Two columns carry the bridge of a glue dispenser, and this is the left one, 455 mm high, needed 400 times a year; positions are back and up from its lower front inner edge. Its inner face bears on the base, which has slots for M5 bolts at heights 24 and 99 and 4 mm dowel holes at 13/10 and 89.5/80, and on the bridge's end, which has M4 threads at height 450, 13, 41, 59 and 89.5 back, and at height 362, 13, 41 and 89.5 back. A front cover, which reaches from height 367 to 445, is screwed on with M3 at heights 391 and 421, 22 out from the inner face, a 1.5 mm cap closes the top with M3 screws 23 out from the inner face, 27 and 68 back, and an air box sits flat on the outer face from height 257 to 455 with M4 screws at 13 and 59 back, heights 277 and 432; leads enter from the base at 74/62 and leave to the bridge at 74/406 and to the box at 76.5/373, and the head pushes sideways with 31 N at height 406.

The push sets the section. In extruded 6063-T6, 30 x 95 mm with 4.5 mm side walls, it bends about 0.03 mm as a free post above the upper base bolts, and less once the bridge ties its top.

The bridge's screws pass through the full 30 mm. I put a 7 mm web behind each of the front three rows and a solid 9 mm back behind the last, so tightening cannot crush the box. Their heads are countersunk, because the air box lies flat over them. The same webs give the box's M4 screws 10 mm of thread.

The base bolts sit deep inside, on the inner wall, through 10 mm holes that are plugged afterwards. Two dowels pressed into this part set its height and stand it upright.

The rearmost chamber, 21 x 23.5 mm, is the cable way, with 20 mm holes from the base and to the bridge.

The model, in CadQuery:

```python
"""Left column."""

import math
import cadquery as cq

DOWEL_L = 12
DOWEL_TIGHT = 3.99
FOOT_H = 20
BASE_W = 420
SIDE_WALL = 4.5
SIDE_SLOTS = (24, 99)  # T-slots for slot-6 nuts
WAY_D, WAY_Y, WAY_Z = 20, 444, 62  # cable way from the base into the left column
COLUMN_W, COLUMN_D, COLUMN_H, COLUMN_Y = 30, 95, 455, 370
COLUMN_WALL, COLUMN_WEB, COLUMN_BACK = 4.5, 7, 9
COLUMN_TIES = (13, 41, 59, 89.5)  # rows of the bridge's screws, from the front face
COLUMN_BOLTS, PLUG_D = (13, 78), 10
COLUMN_DOWELS = ((COLUMN_TIES[0], 10), (COLUMN_TIES[3], 80))  # they set the column's place and height on the side, and stand it upright
COLUMN_GROOVE, COLUMN_PORTS = 68, ((23, 27), (23, 68))
SIGHT_HOLE_X, SIGHT_HOLE_D = 14, 6  # on the front face, at both edges of the X cover
BRIDGE_Z = 426
BRIDGE_TIES = [(44, tie) for tie in COLUMN_TIES] + [(-44, tie) for tie in COLUMN_TIES if tie != COLUMN_TIES[2]]
X_COVER_W = 78
X_COVER_SCREWS = (464, 30)
BOX_Y = 358
BOX_Z = 277
BOX_SCREWS = [(COLUMN_Y - BOX_Y + y, z) for y in (COLUMN_TIES[0], COLUMN_TIES[2]) for z in (20, 175)]
BOX_WAY, BOX_WAY_D = (88.5, 116), 10
CORE = {3: 2.5, 4: 3.3, 5: 4.2, 6: 5}
CLEARANCE = {3: 3.4, 4: 4.5, 5: 5.5, 6: 6.6}
HEADS = {"ISO10642": {3: (6.72, 1.86), 4: (8.96, 2.48)}}
PORT_WALL, PORT_SLIT, PORT_THREAD = 1.75, 70, 12  # screw ports of the extrusions
POINT = 118  # drill point


def drill(d, depth):
    """A drill with its point, down from the origin; depth is that of the full diameter."""
    point = d / 2 / math.tan(math.radians(POINT / 2))
    return (
        cq.Workplane("XZ")
        .polyline([(0, 0), (0, -depth - point), (d / 2, -depth), (d / 2, 0)])
        .close()
        .revolve(360, (0, 0), (0, 1))
        .val()
    )


def screw_port(x, y, size):
    """A C-shaped port at the tap's core size, on a lug that reaches back into the wall."""
    r, flare = size / 2 + PORT_WALL, math.tan(math.radians(PORT_SLIT / 2))
    plane = cq.Workplane("XY", origin=(x, y, 0))
    lug = (
        plane.moveTo(-r - 0.5, -r)
        .lineTo(0, -r)
        .threePointArc((r, 0), (0, r))
        .lineTo(-r - 0.5, r)
        .close()
        .extrude(COLUMN_H)
    )
    core = cq.Workplane("XY", origin=(x, y, 0)).circle(CORE[size] / 2).extrude(COLUMN_H)
    slit = (
        cq.Workplane("XY", origin=(x, y, 0))
        .polyline([(0, 0), (2 * r, -2 * r * flare), (2 * r, 2 * r * flare)])
        .close()
        .extrude(COLUMN_H)
    )
    return lug.cut(core).cut(slit)


def bar(x0, x1, y0, y1):
    """A rectangular bar over the column's full height."""
    return cq.Workplane("XY", origin=(x0, y0, 0)).box(x1 - x0, y1 - y0, COLUMN_H, centered=False)


def centred(length):
    return -length / 2, length / 2


# extrusion
edges = [COLUMN_WALL, *[y + side * COLUMN_WEB / 2 for y in COLUMN_TIES[:-1] for side in (-1, 1)], COLUMN_D - COLUMN_BACK]
column = bar(-COLUMN_W, 0, 0, COLUMN_D).edges("|Z").fillet(1)
for y0, y1 in zip(edges[::2], edges[1::2]):
    column = column.cut(bar(COLUMN_WALL - COLUMN_W, -COLUMN_WALL, y0, y1).edges("|Z").fillet(1))
for x, y in COLUMN_PORTS:
    column = column.union(screw_port(-x, y, 3))
column = column.cut(bar(-COLUMN_W, 2.5 - COLUMN_W, COLUMN_GROOVE - 2, COLUMN_GROOVE + 2))
for y in COLUMN_BOLTS:
    column = column.cut(bar(-0.8, 0, y - 0.75, y + 0.75))

z = BRIDGE_Z - FOOT_H
box_screws = [(BOX_Z - FOOT_H + k, BOX_Y - COLUMN_Y + y) for y, k in BOX_SCREWS]
dowel_seat = drill(DOWEL_TIGHT, DOWEL_L - SIDE_WALL + 1.5)
box_core = drill(CORE[4], 10 + 2 * (4 - CORE[4]))

# outer face, points as (z, y): bridge ties, bolts, the air box's cable way and threads
column = (
    column.copyWorkplane(cq.Workplane("ZY", origin=(-COLUMN_W, 0, 0)))
    .pushPoints([(z + k, y) for k, y in BRIDGE_TIES])
    .cskHole(CLEARANCE[4], HEADS["ISO10642"][4][0], 90, depth=COLUMN_W)
    .pushPoints([(k, y) for y in COLUMN_BOLTS for k in SIDE_SLOTS])
    .cboreHole(CLEARANCE[5], PLUG_D, COLUMN_W - COLUMN_WALL, depth=COLUMN_W)
    .pushPoints([(BOX_Z - FOOT_H + BOX_WAY[1], BOX_Y - COLUMN_Y + BOX_WAY[0])])
    .hole(BOX_WAY_D, COLUMN_WALL)
    .pushPoints(box_screws)
    .hole(4, 10)
    .pushPoints(box_screws)
    .cutEach(lambda loc: box_core.moved(loc), True)
)

# inner face: dowels and cable ways
column = (
    column.copyWorkplane(cq.Workplane("YZ"))
    .pushPoints(COLUMN_DOWELS)
    .cutEach(lambda loc: dowel_seat.moved(loc), True)
    .pushPoints([(WAY_Y - COLUMN_Y, k) for k in (WAY_Z, z)])
    .hole(WAY_D, COLUMN_WALL)
)

# front face: threads of the X cover and sight holes
column = (
    column.copyWorkplane(cq.Workplane("XZ"))
    .pushPoints([(-(X_COVER_SCREWS[0] - BASE_W) / 2, z + k) for k in centred(X_COVER_SCREWS[1])])
    .hole(3, COLUMN_WALL)
    .pushPoints([(-SIGHT_HOLE_X, z + k) for k in centred(X_COVER_W)])
    .hole(SIGHT_HOLE_D, COLUMN_WALL)
)

# threads in the screw ports
column = (
    column.copyWorkplane(cq.Workplane("XY", origin=(0, 0, COLUMN_H)))
    .pushPoints([(-x, y) for x, y in COLUMN_PORTS])
    .hole(3, PORT_THREAD)
)

result = column
```
